Between a steering yoke and the chain wheel above it there is a gap to fill. Sizes in mm from the steering axis and the yoke's top face.

- The chain wheel's underside must be 8 above the yoke, in line with the steering motor's pinion. The chain hangs 2.5 below that underside and passes over the yoke.
- A spindle of 80 diameter passes through the middle.
- Four M8 screws on a 108 circle, on the x and y axes, clamp the wheel to the yoke through this part.
- The yoke has screw recesses 20 across at x = ±48, y = 62 and 110. They should stay uncovered.
- Steering torque peaks at 300 N m, in both directions.
- The surroundings are dry, but grease from the chain drips here.
- One per truck, 200 trucks a year.

A flat ring fills the gap, and 8 mm plate is exactly the height asked, so nothing needs machining. It is S235, laser-cut and zinc-plated. The part is only squeezed, so a stronger steel would gain nothing.

It lifts the wheel enough for the chain to pass 5.5 mm above the yoke.

The torque goes through the clamped faces. At a radius of 54 mm the four screws share 300 / 0.054 = 5.6 kN, or 1.4 kN each, and friction has to carry it. An M8 screw of grade 8.8, tightened to 25 N m, clamps with about 16 kN, which holds 1.6 kN even at a greasy friction of 0.1. A wider ring adds no friction, but it spreads the pressure, so that the faces settle less and the screws stay tight. I therefore make the ring as wide as its neighbours allow. The outside is 136 mm, which ends 0.4 mm short of the nearest screw recesses. The bore is 82 mm, 1 mm clear of the spindle all round, so that the screws and not the spindle locate the ring.

The four 9 mm holes keep 9.5 mm of metal outside and 8.5 mm inside.

The part in FreeCAD (millimetres):

```python
"""Sprocket spacer."""

from math import cos, radians, sin

import FreeCAD as App
import Part
from FreeCAD import Vector

CLEAR = {3: 3.4, 4: 4.5, 5: 5.5, 6: 6.6, 8: 9, 10: 11, 12: 13.5, 16: 17.5, 20: 22}  # ISO 273, medium
YOKE_R = 70
SPACER_T = 8
SPROCKET_PCD = 108
SPINDLE_D = 80


def circle_of(pcd, count, start=0):
    return [(pcd / 2 * cos(a), pcd / 2 * sin(a)) for a in (radians(start + 360 * k / count) for k in range(count))]


def discs(d, *spots):
    return [Part.makeCylinder(d / 2, SPACER_T, Vector(x, y, 0)) for x, y in spots]


def make_sprocket_spacer():
    spacer = Part.makeCylinder(YOKE_R - 2, SPACER_T)
    spacer = spacer.cut(discs(SPINDLE_D + 2, (0, 0)))
    spacer = spacer.cut(discs(CLEAR[8], *circle_of(SPROCKET_PCD, 4)))
    return spacer


result = make_sprocket_spacer()
Part.show(result)
```
